- A target on a moving carriage that works two inductive end switches, one near each end of a beam.
- Datum: the line of the switches, along the beam. Switches are flush with the beam's top, 5 mm wide, with 2 mm sensing range.
- The carriage's top is level with the switches. It offers two M4 threads, 35 and 60 mm in front of the line, both on one crosswise line. Shims there set the height; 1 mm is the nominal gap.
- A switch must trip 60 mm before the buffer is touched and stay tripped until it is squeezed by 6 mm.
- Supports of a cable trough stand 12 mm behind the switch line; stay in front of them.
- Speed up to 5 m/s; no contact, so only its own inertia loads it.
- 150 a year. Dry hall.

An inductive switch sees steel best, so the flag is mild steel sheet, 2 mm thick, laser cut and zinc plated against rust.

Its length comes from the stop. After tripping, the carriage can travel 60 + 6 = 66 mm more, and the switch must still see metal. The blade is 80 mm long, which leaves 14 mm beyond the switch's middle at the very end.

The blade is 12 mm wide and covers the 5 mm switch with room on both sides. Its rear edge lies 5 mm behind the switch line, 7 mm short of the trough supports.

A 30 mm wide foot reaches forward over the carriage to both screws, 25 mm apart, so the flag cannot turn. The blade runs to one side of the foot only. Each switch is placed for the edge that reaches it first, so one blade serves both ends. Corners have 2 mm radii.

CAD program (FreeCAD, mm):

```python
"""Y switch flag. The switch line lies at y = -100, and the front is toward -y; x counts from the screws, z from the flag's underside."""

import FreeCAD as App
import Part
from FreeCAD import Vector

CLEARANCE = {3: 3.4, 4: 4.5, 5: 5.5, 6: 6.6, 8: 9, 10: 11}
Y_FLAG_WIDTH = 30
Y_FLAG_THICK = 2
Y_FLAG_Y = (-170, -95)
Y_FLAG_SCREWS = (-160, -135)
Y_BLADE_LENGTH, Y_BLADE_WIDTH = 80, 12  # the flag's blade stays over a switch from the trip to the squeezed buffer
Y_BLADE_X = (-Y_FLAG_WIDTH / 2, Y_BLADE_LENGTH - Y_FLAG_WIDTH / 2)


def patch(us, vs):
    return Part.makeBox(us[1] - us[0], vs[1] - vs[0], Y_FLAG_THICK, Vector(us[0], vs[0], 0))


part = patch((-Y_FLAG_WIDTH / 2, Y_FLAG_WIDTH / 2), Y_FLAG_Y)
part = part.fuse(patch(Y_BLADE_X, (Y_FLAG_Y[1] - Y_BLADE_WIDTH, Y_FLAG_Y[1]))).removeSplitter()
part = part.makeFillet(2, [e for e in part.Edges if e.BoundBox.ZLength > Y_FLAG_THICK / 2])
for y in Y_FLAG_SCREWS:
    part = part.cut(Part.makeCylinder(CLEARANCE[4] / 2, Y_FLAG_THICK, Vector(0, y, 0)))

result = part
Part.show(result)
```
